Radio noise at around 10 GHz must not escape between a network port's metal housing and the bracket that slides over it from the mouth, so this part has to bridge that gap electrically. Measured from the mouth (x), port centre (y) and board (z), the housing is 14.5 mm wide and spans z 0.45 to 9.9 with 0.5 mm corner radii, while the bracket's opening is 15.25 mm wide, spans z -0.25 to 10.15 and occupies x 3.1 to 3.96; either may be off by about 0.2 mm. The board's front edge stands at x 5, its face at z 0, and the housing is pressed down on to it before the bracket comes. A 5.1 mm wide latch tongue swings down through the middle of the lower gap and must stay free, the air reaches 55 °C, and 400,000 pieces are needed a year.

The gap is 0.25 mm above, 0.375 mm at the sides and 0.7 mm below, and all of it can shift by 0.2 mm. Only a thin spring follows that. I use 301 spring steel, 0.05 mm thick and nickel plated, stamped flat and wrapped round the housing.

A 1 mm band at the mouth is spot welded on and carries eighteen fingers: six above, four on each side, four below. Each bows out to a crest at x 3.7, inside the bracket's thickness, and slopes back toward the housing, which all but the lower four reach. The bracket therefore rides up a slope and catches no free end.

The shape given is the fitted one. Free fingers stand 0.4 mm further out, twice the expected error, and press with about 0.3 N each. Bending takes about 900 MPa. Where the gap closes by 0.2 mm, it takes about twice that above and at the sides, because the tip then bears on the housing, and half as much again below; lasting set is likely there and must be tested.

Underneath, 5.6 mm stays open for the tongue.

The four lower fingers end at x 4.6, while the others run on to x 5.6. At that length the board's edge would hold the lower ones up once the housing is pressed on. Their crests would then stand only about 0.2 mm further out, not 0.4, and lose the bracket where the gap opens by 0.2 mm. Cut short on the same slopes, they pass about 0.4 mm in front of the board and keep their reserve; their tips stand 0.3 mm off the housing.

The part in CadQuery (millimetres):

```python
"""Shield collar; x from the mouth, y from the port's centre, z from the housing's mid-height, 5.175 above the board."""

import math

import cadquery as cq

BORE_W = 14
BORE_H = 8.95
CAGE_T = CAGE_R = 0.25
CAGE_BEND = CAGE_T + CAGE_R
FLOOR_Z = 0.45  # floor, walls and back stand clear of the board's tracks
CAGE_W, CAGE_H = BORE_W + 2 * CAGE_T, BORE_H + 2 * CAGE_T
CAGE_TOP = FLOOR_Z + CAGE_H
COLLAR_T, COLLAR_BAND = 0.05, 1
FINGER_W, FINGER_PITCH, FINGER_R = 1.8, 2.1, 0.5
FINGER_ROOT, FINGER_CREST, FINGER_TIP = 1.2, 3.7, 5.6
UNDER_TIP = 4.6  # the lower fingers pass in front of the board, whose edge is at 5
FINGERS_TOP, FINGERS_SIDE, FINGERS_UNDER = 6, 4, 2
COLLAR_GAP = 5.6  # open underneath, for the latch
UNDER_Y = (COLLAR_GAP + FINGER_W + FINGER_PITCH) / 2
WINDOW_W = 15.25
WINDOW_H = 10.4
WINDOW_SILL = -0.25


def finger_section(gap, tip):
    """Section (x, rise) of a shield finger: the window presses its crest until its tip bears on the cage, or would at FINGER_TIP."""
    t = COLLAR_T
    rise = gap - t
    foot = rise * (FINGER_TIP - tip) / (FINGER_TIP - FINGER_CREST)  # what a shorter finger's tip stands off the cage
    up = math.atan2(rise, FINGER_CREST - FINGER_ROOT)
    down = math.atan2(-rise, FINGER_TIP - FINGER_CREST)
    mean, miter = (up + down) / 2, t / math.cos((up - down) / 2)

    under = [(COLLAR_BAND, 0), (FINGER_ROOT, 0), (FINGER_CREST, rise), (tip, foot)]
    over = [
        (COLLAR_BAND, t),
        (FINGER_ROOT - t * math.tan(up / 2), t),
        (FINGER_CREST - miter * math.sin(mean), rise + miter * math.cos(mean)),
        (tip - t * math.sin(down), foot + t * math.cos(down)),
    ]
    section = cq.Sketch().polygon(under + over[::-1] + under[:1])
    bends = [
        (under[1], FINGER_R + t),
        (over[1], FINGER_R),
        (under[2], FINGER_R),
        (over[2], FINGER_R + t),
    ]
    for (x, y), radius in bends:
        section.reset().vertices(cq.selectors.NearestToPointSelector((x, y, 0))).fillet(radius)
    return section.reset()


GAP_TOP, GAP_SIDE, GAP_UNDER = WINDOW_SILL + WINDOW_H - CAGE_TOP, (WINDOW_W - CAGE_W) / 2, FLOOR_Z - WINDOW_SILL

w, h, t = CAGE_W / 2, CAGE_H / 2, COLLAR_T
rows = [((0, h), (0, 1), FINGERS_TOP, GAP_TOP, FINGER_TIP)]  # middle, outward way, fingers, gap, tip
rows += [((s * w, 0), (s, 0), FINGERS_SIDE, GAP_SIDE, FINGER_TIP) for s in (-1, 1)]
rows += [((s * UNDER_Y, -h), (0, -1), FINGERS_UNDER, GAP_UNDER, UNDER_TIP) for s in (-1, 1)]

inside = cq.Workplane("YZ").rect(CAGE_W, CAGE_H).extrude(COLLAR_BAND).edges("|X").fillet(CAGE_BEND)
latch_gap = cq.Workplane("YZ").center(0, -h).rect(COLLAR_GAP, 4 * t).extrude(COLLAR_BAND)
collar = (
    cq.Workplane("YZ")
    .rect(CAGE_W + 2 * t, CAGE_H + 2 * t)
    .extrude(COLLAR_BAND)
    .edges("|X")
    .fillet(CAGE_BEND + t)
    .cut(inside)
    .cut(latch_gap)
)

for middle, out, count, gap, tip in rows:
    row = cq.Plane(origin=(0, *middle), xDir=(1, 0, 0), normal=(0, -out[1], out[0]))
    section = finger_section(gap, tip)
    for i in range(count):
        finger = (
            cq.Workplane(row)
            .workplane(offset=(i - (count - 1) / 2) * FINGER_PITCH)
            .placeSketch(section)
            .extrude(FINGER_W / 2, both=True)
        )
        collar = collar.union(finger)

result = collar
```
